A solar panel lies in a toy robot's head tray, and this cover must hold it down while shading as little as possible. A child clicks it on once. Datum is the head's neck axis, y back, z up.

The tray's side walls have outer faces at x = ±23.4, are 1.5 mm thick and end at z = 11.4, between y = -40 and 22.8. Each has a recess 0.7 mm deep and 5 mm wide at y = -33.5, under a ledge at z = 8.05. Farther back each wall carries two pegs outside, at y = 3.2 and 10, whose collars reach up to z = 10.2; from y = 14 to the rear it flares out to x = ±25.2, up to z = 10. Two 2.5 mm holes open upward at (±16, 19). The panel is 40 x 54 mm, centred at y = -11.2, and foam presses its face up to z = 11.4. Behind it two spring terminals lie at x = ±10, whose plugs come in from the rear. It sits in full sun; 100,000 a year.

Every square millimetre covered costs power, so the frame is a U, open at the front. Its side rails lap the panel by about 1 mm and its rear bar by 2.3 mm.

At the back two hexagon pegs, 2.58 mm over corners, press into the tray's holes. Near the front, skirts pass outside the tray with 0.2 mm to spare, and barbs hook 0.6 mm behind its face, under the ledges. The open front leaves the rails free to spread, which would let the barbs slip off. So a tab on each rail goes down inside the tray's wall with 0.05 mm of room and holds the rail there. The 20 mm of rail ahead of the tab can still bend, as it must for the barb to click in, but it is far stiffer than the whole rail.

It is moulded in ABS, of a UV-stabilised grade, since plain ABS yellows and turns brittle in full sun. A window through the rail above each barb lets the mould form the barb's top without a slide. The rails are grooved from below to keep their walls even. Over the tabs and at the front ends they stay solid, up to 4.4 mm thick, and their tops may show sink marks there. The rear bar is notched over the terminals, with a raised guard round each notch.

The model, in build123d:

```python
"""Frame."""

import math
from build123d import *

hole_d = 4
wall = 1.5
lead = 0.3
taper = 1
grip = 0.08
pin_leg = 4.5


def polar(length, angle, start=(0, 0)):
    return start[0] + length * math.cos(math.radians(angle)), start[1] + length * math.sin(math.radians(angle))


def heading(a, b):
    return math.degrees(math.atan2(b[1] - a[1], b[0] - a[0]))


tray_half = 23.4
tray_back = 22.8
tray_top = 11.4
frame_half, frame_window, frame_bar, frame_low = 25.2, 19, 13.5, 6.1
frame_lower = [(-40.6, 8.5), (-36.6, frame_low), (-19.8, frame_low), (-13, 11), (tray_back, 10.2)]
frame_upper = [(tray_back, 13.8), ("arc", -1, 15.8), (-24.7, 17), ("arc", -29.5, 16.9), (-34, 16.2), (-40.6, 12.8)]
hook_y, hook_w, hook_depth, hook_z = -33.5, 4, 0.6, 8
rail_tab_y, rail_tab = -13, (1.3, 4, 2.4)   # inside the tray's wall it keeps a rail from spreading
frame_pegs, frame_peg_d = [(-16, 19), (16, 19)], 2.5
terminal_x = 10


def contour(corners):
    """A sketch, anticlockwise, through corners (x, y), round centres (x, y, r) and along arcs ("arc", x, y). A negative r is hollow."""
    stops, bulges = [], {}
    for corner in corners:
        if corner[0] == "arc":
            bulges[len(stops) - 1] = corner[1:]
        else:
            stops.append((corner[:2], corner[2] if len(corner) > 2 else 0))
    spans = list(zip(stops, stops[1:] + stops[:1]))
    out = [heading(a, b) - math.degrees(math.acos((ra - rb) / math.dist(a, b))) for (a, ra), (b, rb) in spans]
    edges = []
    for k, ((a, ra), (b, rb)) in enumerate(spans):
        start, end = polar(ra, out[k], a), polar(rb, out[k], b)
        edges.append(Edge.make_three_point_arc(start, bulges[k], end) if k in bulges else Edge.make_line(start, end))
        sweep = (out[(k + 1) % len(spans)] - out[k]) % 360 - 360 * (rb < 0)
        if rb:
            edges.append(Edge.make_three_point_arc(end, polar(rb, out[k] + sweep / 2, b), polar(rb, out[k] + sweep, b)))
    with BuildSketch(mode=Mode.PRIVATE) as sketch:
        add(Face(Wire(edges)))
    return sketch.sketch


def oblong(x0, x1, y0, y1, r=0):
    corners = [(x0 + r, y0 + r), (x1 - r, y0 + r), (x1 - r, y1 - r), (x0 + r, y1 - r)]
    return contour([(*corner, r) for corner in corners])


def drafted(face, start, end, angle=taper, bevel=0):
    """The face drawn from level start to level end, narrowing as it goes."""
    way = math.copysign(1, end - start)
    with BuildPart(mode=Mode.PRIVATE) as step:
        extrude(Pos(0, 0, start) * face, amount=abs(end - start), dir=(0, 0, way))
        if angle:
            sides = [f for f in step.faces() if abs(f.normal_at().Z) < 0.5]
            draft(sides, Plane((0, 0, start), z_dir=(0, 0, way)), angle)
        if bevel:
            chamfer(step.faces().sort_by(Axis.Z)[-1 if way > 0 else 0].outer_wire().edges(), bevel)
    return step.part


def pad(sketch, start, end, angle=taper, bevel=0, mode=Mode.ADD):
    add([drafted(face, start, end, angle, bevel) for face in sketch.faces()], mode=mode)


def pocket(sketch, start, end, angle=taper):
    pad(sketch, start, end, angle, mode=Mode.SUBTRACT)


def hexagon(corners, angle=0):
    return contour([polar(corners / 2, angle + 60 * k) for k in range(6)])


def toward(origin, direction):
    """A plane square to a direction; a hexagon on it has two corners level with its origin."""
    direction = Vector(direction)
    return Plane(origin, x_dir=direction.cross(Vector(0, 0, 1)) if abs(direction.Z) < 0.9 else (1, 0, 0), z_dir=direction)


def peg(origin, direction, length=pin_leg, root=0.5, hole=hole_d):
    """The kit's hexagon peg. It grips a round hole with its corners, which crush a little and so spare the hole's wall."""
    add(toward(origin, direction) * drafted(hexagon(hole + grip), -root, length, 0, hole / 10))


def across(profile, plane, width):
    """A side view drawn through the whole width of a piece."""
    with BuildPart(mode=Mode.PRIVATE) as step:
        extrude(plane * contour(profile), amount=width / 2, both=True)
    return step.part


def hook_windows():
    """The room over each barb, through which the mould forms it."""
    window = oblong(-0.6, 0.6, -hook_w / 2, hook_w / 2).face()
    return [Pos(side * (tray_half - 0.4), hook_y) * drafted(window, hook_z, 20, -0.6) for side in (1, -1)]


front, skirt = frame_lower[0][0], tray_half + 0.2
with BuildPart() as part:
    pad(oblong(-frame_half, frame_half, front, tray_back), frame_low, 18)
    add(across(frame_lower + frame_upper, Plane.YZ, 60), mode=Mode.INTERSECT)
    pocket(oblong(-frame_window - 0.9, frame_window + 0.9, front - 3, frame_bar + 0.9), 18, tray_top, 8)
    pocket(oblong(-skirt, skirt, front - 1, tray_back + 1), frame_low - 1, tray_top, 0.6)
    for side in (1, -1):
        bevel = [(side * 22.6, 18), (side * 26.2, 12.6), (side * 30, 12.6), (side * 30, 18)]
        add(across(bevel, Plane.XZ, 100), mode=Mode.SUBTRACT)
        groove = Pos(side * 21.7, 0) * oblong(-1.1, 1.1, -30, 11, 0.5)
        add(drafted(groove, tray_top, 17) & across([(-31, tray_top), (12, tray_top), (12, 13), (-8, 14.4), (-24, 15), (-31, 14.8)], Plane.YZ, 60), mode=Mode.SUBTRACT)
        pad(Pos(side * terminal_x, tray_back) * oblong(-2.9, 2.9, -4.2, -0.3, 0.5), 13, 14.9, bevel=lead)  # a guard round each terminal
        pocket(Pos(side * terminal_x, tray_back) * oblong(-1.6, 1.6, -3, 1), 18, tray_top - 1)
    pocket(oblong(-2.5, 2.5, frame_bar - 1, tray_back + 1), 18, tray_top + 1.2)
    add(hook_windows(), mode=Mode.SUBTRACT)
    for side in (1, -1):  # barbs that click under the tray's ledges
        barb = [(side * (skirt + 0.2), frame_low), (side * (skirt + 0.2), hook_z), (side * (tray_half - hook_depth), hook_z), (side * (tray_half - hook_depth), hook_z - 0.4), (side * skirt, frame_low)]
        add(Pos(0, hook_y) * across(barb, Plane.XZ, hook_w))
        width, length, depth = rail_tab
        tab = Pos(side * (tray_half - wall - 0.05 - width / 2), rail_tab_y) * oblong(-width / 2, width / 2, -length / 2, length / 2)
        pad(Pos(side * 21.7, rail_tab_y) * oblong(-1.3, 1.3, -length / 2 - 0.2, length / 2 + 0.2), 14.8, tray_top, 0)
        pad(tab, tray_top, tray_top - depth, bevel=lead)
    for at in frame_pegs:
        peg((*at, tray_top), (0, 0, -1), 3.5, hole=frame_peg_d)

result = part.part
```
